- Holds a bearing's inner ring on the end of a robot's shoulder shaft, and turns with the shaft.
- Bearing: 60 x 85 x 13, inner ring 68 mm over its outside, in an 85 mm bore. Its outer ring must stay free to slide.
- The shaft ends 0.5 mm inside the bearing's outer face. It has a central recess, 20 mm across and 4 deep, and five M5 threads on a 50 mm circle, the first at 285°.
- The bore goes on for 11 mm beyond the bearing. A rod sweeps across its mouth, so nothing may stand out.
- Little axial load; dusty air.
- 40 a year.

Only the inner ring may be touched. A raised boss, 66 mm across and 1 mm high, bears on the 68 mm ring and holds the rest of the disc off the outer ring. Because the shaft stops 0.5 mm short, the screws pull the boss onto the ring and not onto the shaft.

Above the boss the disc widens to 76 mm. It shields most of the bearing from dust and still clears the bore by 4.5 mm all round. It is 8 mm thick, so it ends 3 mm inside the mouth, and countersunk M5 screws keep the face flat.

A 20 mm pilot enters the shaft's recess by 3 mm and centres the disc. With so little load aluminium is enough: turned from bar, then drilled and countersunk.

CAD program (FreeCAD, mm):

```python
"""Left disc."""

import math
import FreeCAD as App
import Part
from FreeCAD import Vector

CLEARANCE = {3: 3.4, 4: 4.5, 5: 5.5, 8: 9, 12: 13.5}
COUNTERSINK = {3: 6.72, 4: 8.96, 5: 11.2}  # ISO 10642 heads
LEAD_IN = 0.5
PILOT_PLAY = 0.05  # off the diameter of each pilot


def circle_of(diameter, count, start=90):
    return [(diameter / 2 * math.cos(a), diameter / 2 * math.sin(a)) for a in (math.radians(start + 360 * k / count) for k in range(count))]


SHAFT_SHORT = 0.5  # a shaft ends inside its bearing, so that the disc clamps the ring
LEFT_DISC = dict(d=76, t=8, boss=66, pcd=50, start=285)  # lies below the face: the upper rod sweeps over it
DISC_SCREWS = 5
DISC_PILOT_D = 20
DISC_PILOT_L = 3
DISC_BOSS_L = 1


def drilled(shape, face, points, d, depth):
    return shape.cut([Part.makeCylinder(d / 2, depth, Vector(x, y, face - depth)) for x, y in points])


def countersunk(shape, face, points, size, through):
    shape = drilled(shape, face, points, CLEARANCE[size], through)
    depth = (COUNTERSINK[size] - size) / 2
    return shape.cut([Part.makeCone(size / 2, COUNTERSINK[size] / 2, depth, Vector(x, y, face - depth)) for x, y in points])


def section(profile):
    """The half section of a turned shape, from (radius, length) points."""
    points = [Vector(r, 0, z) for r, z in profile]
    return Part.Face(Part.makePolygon(points + points[:1]))


def disc_screws(disc):
    return circle_of(disc["pcd"], DISC_SCREWS, disc["start"])


def disc_profile(disc):
    pilot, r, c = (DISC_PILOT_D - PILOT_PLAY) / 2, disc["d"] / 2, LEAD_IN
    low = -DISC_PILOT_L - SHAFT_SHORT
    return [(0, low), (pilot - c, low), (pilot, low + c), (pilot, 0), (disc["boss"] / 2, 0), (disc["boss"] / 2, DISC_BOSS_L), (r, DISC_BOSS_L), (r, disc["t"] - c), (r - c, disc["t"]), (0, disc["t"])]


disc = LEFT_DISC

piece = section(disc_profile(disc)).revolve(Vector(0, 0, 0), Vector(0, 0, 1), 360)
piece = countersunk(piece, disc["t"], disc_screws(disc), 5, disc["t"])

result = piece
Part.show(result)
```
